- Hinge for a linkage that works dry in ultra-high vacuum: one middle piece between two outer ones.
- Datum: middle of the joint. The middle piece is 6 mm thick; the outer pieces lie from 3.15 to 6.15 mm either side.
- All eyes are reamed to 6 mm, in stainless steel, and turn on the pin.
- Load: up to 2 kN across the joint, from the middle piece to the outer two.
- The narrowest place that a joint passes through is 20 mm wide.
- The pin must not creep out, and the joint must come apart for service.
- Bake-out at 200 °C, or at 250 °C with the valve open; 40,000 cycles between services.
- Five per valve, 5,000 a year.

Stainless on stainless would gall without lubricant, so the pin is aluminium bronze, CuAl10, which also contains no zinc. At 5.96 mm it has 0.04 mm of play in the eyes.

Two kilonewtons over 6 mm of eye is 56 MPa of bearing pressure. The offset between middle and outer pieces bends the pin with 3.15 Nm, which is 152 MPa on the full diameter.

Two grooves, 5 mm in diameter and 0.75 mm wide, take standard retaining rings. They start 6.3 mm from the middle, just outside the outer pieces, so they don't weaken the loaded length, and the rings come off for service.

The pin is 17 mm long, which leaves 1.5 mm at each end in the narrowest place. One end has a 0.3 mm chamfer to find the holes. It is turned from bar in one chucking.

CAD program (CadQuery, mm):

```python
"""Link pin."""

import cadquery as cq

PLAY = 0.04
PIN_D = 6
LEVER_T = 6
LINK_T = 3
SIDE_PLAY = 0.15
LINK_Y = LEVER_T / 2 + SIDE_PLAY
CLIP_Y, CLIP_D, CLIP_W, PIN_L = LINK_Y + LINK_T + SIDE_PLAY, 5, 0.75, 17

pin = (
    cq.Workplane("XY")
    .circle((PIN_D - PLAY) / 2)
    .extrude(PIN_L / 2, both=True)
    .faces(">Z")
    .edges()
    .chamfer(0.3)
)

for side in (-1, 1):
    groove = (
        cq.Workplane("XY", origin=(0, 0, side * CLIP_Y))
        .circle(PIN_D)
        .circle(CLIP_D / 2)
        .extrude(side * CLIP_W)
    )
    pin = pin.cut(groove)

result = pin
```
